- The frame's electrical connector box, 5.5 kg, hangs on a column. This part gives it a flat seat and threads, and gives the frame its earth point.
- Column: 250 mm square tube with an 8 mm wall and 16 mm corner radii. Its wall must not be pierced.
- Box: 4 mm lugs with holes for M6 screws, 330 mm apart in height and 160 mm across. The lugs cover 354 x 184 mm.
- Earth: one M6 screw on the centre line, 225 mm below the box's middle.
- People pull plugs from the box by hand.
- One per frame, 12 a year.

Threads in the column's own wall would pierce it, so the threads go into a plate that is welded on. It is S235 like the column, laser cut, then drilled and tapped in a jig.

At 10 mm thick it takes the 8 mm of an M6 x 12 screw that remains below the lug, without touching the column. The width of 220 mm covers the column's flat face, which is 218 mm wide, and leaves the rounded corners for the weld.

The length is 480 mm: the earth screw then sits 15 mm from the lower edge, clear of the box's lugs. The plate is symmetrical about the box's middle, though nothing uses its upper end. Besides these it has five M6 threads and corners of 5 mm radius.

The model, in build123d:

```python
"""Box pad, lying on its back: x points up the column and z away from it. The origin is on the column's face, behind the box's middle."""

from collections import namedtuple
from build123d import *

JOINT_W = 220
PANEL_H = 480
PANEL_T = 10
TERMINAL_BOLTS = (330, 160)
PANEL_EARTH = -225  # the frame's earth screw, below the box
PITCH = {6: 1, 8: 1.25, 10: 1.5, 12: 1.75, 16: 2, 20: 2.5}
COUNTERBORE, COUNTERBORE_DEPTH = 18, 11  # DIN 974, for M10
X, Y, Z = Vector(1, 0, 0), Vector(0, 1, 0), Vector(0, 0, 1)
STANDING = (Align.CENTER, Align.CENTER, Align.MIN)
Bore = namedtuple("Bore", "at along d depth kind", defaults=["plain"])  # plain, tapped, blind (tapped), reamed, socket (blind, reamed), countersunk, counterbored


def grid(dx, dy, x=0, y=0):
    return [(x + i * dx / 2, y + j * dy / 2) for i in (-1, 1) for j in (-1, 1)]


def from_top(points, d, top, kind="plain", depth=None):
    return [Bore((x, y, top), (0, 0, -1), d, depth or top, kind) for x, y in points]


def on(origin, z=Z, x=None):
    """A place with its z axis along z and its x axis along x."""
    return Plane(origin, x_dir=x if x is not None else Y if abs(Vector(z).X) > 0.9 else X, z_dir=z).location


def drill(holes):
    """Cuts a hole table into the piece that is being built."""
    for d, depth, kind in sorted({hole[2:] for hole in holes}):
        with Locations(*[on(hole.at, hole.along) for hole in holes if hole[2:] == (d, depth, kind)]):
            Cylinder(d / 2, depth, align=STANDING, mode=Mode.SUBTRACT)
            if kind == "blind":
                Cylinder((d - PITCH[d]) / 2, depth + 2 * PITCH[d], align=STANDING, mode=Mode.SUBTRACT)
            if kind == "countersunk":
                Cone(d, 0, d, align=STANDING, mode=Mode.SUBTRACT)
            if kind == "counterbored":
                Cylinder(COUNTERBORE / 2, COUNTERBORE_DEPTH, align=STANDING, mode=Mode.SUBTRACT)


PANEL_HOLES = from_top([*grid(*TERMINAL_BOLTS), (PANEL_EARTH, 0)], 6, PANEL_T, "tapped")
length = PANEL_H
width = JOINT_W
thickness = PANEL_T
holes = PANEL_HOLES
corner = 5
centre = (0, 0)

with BuildPart() as part:
    with BuildSketch(), Locations(centre):
        RectangleRounded(length, width, corner)
    extrude(amount=thickness)
    drill(holes)

result = part.part
```
